Technicians draw a 100 kg server forward out of its rack by two handles on its front. Design the handle; 2,000 are needed a year.

- It mounts on a flat vertical front made of two steel sheets, 2.42 mm thick together, with two 4.5 mm holes side by side, 60 mm apart.
- The holes can be reached from behind during assembly. Nothing on the front may be loosened from outside.
- Load: 300 N straight forward on one handle, the drag of the whole server on steel rails at a friction of 0.3.
- Fingers must pass behind the grip, with at least 30 mm of depth.
- It is handled bare-handed for years in dry indoor air, and its surface must not wear off.

A plain U of round bar has no edges and no joints. I use bright 304 stainless steel, 7.94 mm in diameter, because it needs no coating that hands could wear away.

The legs stand 60 mm apart to suit the holes. The grip's axis is 38 mm out, which leaves 34 mm behind it for fingers and 52 mm between the legs. The bends have a 12 mm radius on the axis, one and a half bar diameters, which the bar takes without flattening much.

With 300 N at mid-grip and no help from the legs, the bar sees 300 × 60 / 4 / 49 mm³ = 92 MPa.

Each end is drilled 12 mm deep and tapped M4 for 10 mm. An M4 × 10 screw from behind passes 2.4 mm of sheet and holds in 7.6 mm of thread, nearly two diameters. No fastener shows on the front.

CAD program (OpenSCAD, mm):

```openscad
// Pull handle.

$fn = 96;

BAR_D = 7.938;
PULL_SPAN = 60;
PULL_OUT = 38;
PULL_R = 12;
PULL_THREAD = [[4, 10], [3.3, 12]]; // M4 and its core hole

half = PULL_SPAN / 2;
eps = 0.01;

// One leg and the bend at its foot
module leg() {
    translate([half, 0, 0])
        rotate([90, 0, 0])
            cylinder(d = BAR_D, h = PULL_OUT - PULL_R + eps);

    translate([half - PULL_R, -PULL_OUT + PULL_R, 0])
        rotate([0, 0, -90])
            rotate_extrude(angle = 90)
                translate([PULL_R, 0])
                    circle(d = BAR_D);
}

module handle() {
    for (side = [0, 1])
        mirror([side, 0, 0])
            leg();

    translate([0, -PULL_OUT, 0])
        rotate([0, 90, 0])
            cylinder(d = BAR_D, h = 2 * (half - PULL_R + eps), center = true);
}

difference() {
    handle();

    for (x = [-half, half], thread = PULL_THREAD)
        translate([x, eps, 0])
            rotate([90, 0, 0])
                cylinder(d = thread[0], h = thread[1] + eps);
}
```
